When a prosthetic heel strikes the ground, the ankle strut's eye pulls this rod out of a hard anodised aluminium barrel and squeezes a rubber tube, 10 mm bore, 15 mm outside and 34 mm long, against the barrel's end wall. Counted from the rubber's loaded end, the rubber is fitted at 33 mm, the wall beyond it is 8 mm thick with an 8 mm hole, and after a 2 mm washer comes the eye's face, tapped M6 × 1 and 11.5 mm deep; the barrel's bore is 21 mm, with 4 mm free behind the rubber. The travel is 15.9 mm and must then end firmly, the pull reaches about 0.76 kN, there is no lubrication, and the workshop builds 40 a year.

This rod slides dry in two aluminium bores at every step, so it is turned from phosphor bronze, which runs on hard anodised aluminium without seizing.

Its head is 20.9 mm across and 3 mm thick. It guides in the 21 mm bore and covers the rubber's whole end. The stem is 7.96 mm where it passes the end wall, so the rod is guided at two places.

For the first 17.1 mm from the head the stem is 10 mm thick. That part centres the rubber, and its step is the firm stop: 33 − 15.9 = 17.1, so it meets the wall exactly at full travel.

The far end carries 10 mm of M6 × 1 and seats with its shoulder against the eye. The thread's relief is the thinnest section, 4.6 mm across: 760 N over 16.6 mm² is 46 MPa. A 5 mm hexagon in the head holds the rod while the eye is screwed on.

CAD program (OpenSCAD, mm):

```openscad
// Heel plunger. At heel strike the eye draws it out, and its head (z = 0) squeezes the rubber against the barrel's end. Its step is the last stop.

$fn = 96;
EPS = 0.01;

UPRIGHT_LEAN = 12;                  // forward from plumb
SHIN_LEAN = 8.5;
ANKLE_RANGE = [-25, 15];            // toe down to toe up
SHIN_PLUMB = -SHIN_LEAN;
LEAD_IN = 0.3;
RELIEF = 1.5;
THREAD_ROOT = 0.7;
PIN_KEY = 5;
KEY_DEPTH = 4;                      // hexagon sockets
KEY_DRILL_DEPTH = 5;
ANKLE = [0, 18];
TOE_PIN = [-176, 21];
SHOCK_PIN = [-2.5, 59];
BARREL_BORE = 21;
BARREL_WALL = 8;
PLUNGER_HEAD = 3;
PLUNGER_HEAD_PLAY = 0.1;
PLUNGER_STEM_D = 8;
PLUNGER_STEM_PLAY = 0.04;
PLUNGER_THREAD = 6;
PLUNGER_THREAD_LENGTH = 10;
PLUNGER_STOP_D = 10;
HEEL_BUMPER_FITTED = 33;
BUMPER_THICKNESS = 2;

function tenths(x) = round(x * 10) / 10;

// The point turned anticlockwise.
function turned(point, angle, about) =
    let (c = cos(angle), s = sin(angle), p = point - about)
    about + [c * p.x - s * p.y, s * p.x + c * p.y];

// A hexagon down from z = 0, broached in a drilled hole.
module key_socket(key) {
    translate([0, 0, -KEY_DEPTH])
        cylinder(h = KEY_DEPTH + EPS, r = key / 2 / cos(30), $fn = 6);
    drilled(key - 0.1, KEY_DRILL_DEPTH, 140);
}

// The half section of a male thread, from its tip at z = 0 to the shoulder.
function threaded_end(d, length, relief = RELIEF) =
    let (neck = d / 2 - THREAD_ROOT * relief / RELIEF)
    [[neck, 0], [d / 2, d / 2 - neck], [d / 2, length - relief], [neck, length - relief], [neck, length]];

// A blind hole down from z = 0 that ends in a drill's point.
module drilled(d, depth, point = 118) {
    rotate_extrude()
        polygon([[0, 0], [d / 2, 0], [d / 2, -depth], [0, -depth - d / 2 / tan(point / 2)]]);
}

ANKLE_SHOCK_TOP = turned(ANKLE + SHOCK_PIN, UPRIGHT_LEAN, ANKLE);
ANKLE_SHOCK_LENGTH = norm(TOE_PIN - ANKLE_SHOCK_TOP);

// How far the ankle's strut closes when the shin leans on from its stance.
function ankle_stroke(toe_up) =
    ANKLE_SHOCK_LENGTH - norm(TOE_PIN - turned(ANKLE_SHOCK_TOP, toe_up, ANKLE));

ANKLE_COIL_RANGE = [tenths(ankle_stroke(SHIN_PLUMB)), tenths(ankle_stroke(ANKLE_RANGE[1]))];
HEEL_TRAVEL = tenths(ANKLE_COIL_RANGE[0] - ankle_stroke(ANKLE_RANGE[0]));
PLUNGER_SHOULDER = HEEL_BUMPER_FITTED + BARREL_WALL + BUMPER_THICKNESS;
PLUNGER_TIP = PLUNGER_SHOULDER + PLUNGER_THREAD_LENGTH;

function plunger_outside() =
    let (
        head = (BARREL_BORE - PLUNGER_HEAD_PLAY) / 2,
        stop = PLUNGER_STOP_D / 2,
        stem = (PLUNGER_STEM_D - PLUNGER_STEM_PLAY) / 2,
        step = HEEL_BUMPER_FITTED - HEEL_TRAVEL,
        thread = threaded_end(PLUNGER_THREAD, PLUNGER_THREAD_LENGTH)
    )
    concat(
        [
            [head - LEAD_IN, -PLUNGER_HEAD], [head, LEAD_IN - PLUNGER_HEAD], [head, 0],
            [stop, 0], [stop, step], [stem, step],
            [stem, PLUNGER_SHOULDER - LEAD_IN], [stem - LEAD_IN, PLUNGER_SHOULDER]
        ],
        [for (i = [len(thread) - 1 : -1 : 0]) [thread[i].x, PLUNGER_TIP - thread[i].y]]
    );

module plunger() {
    difference() {
        rotate_extrude()
            polygon(concat([[0, -PLUNGER_HEAD]], plunger_outside(), [[0, PLUNGER_TIP]]));
        translate([0, 0, -PLUNGER_HEAD])
            rotate([180, 0, 0])
                key_socket(PIN_KEY);
    }
}

plunger();
```
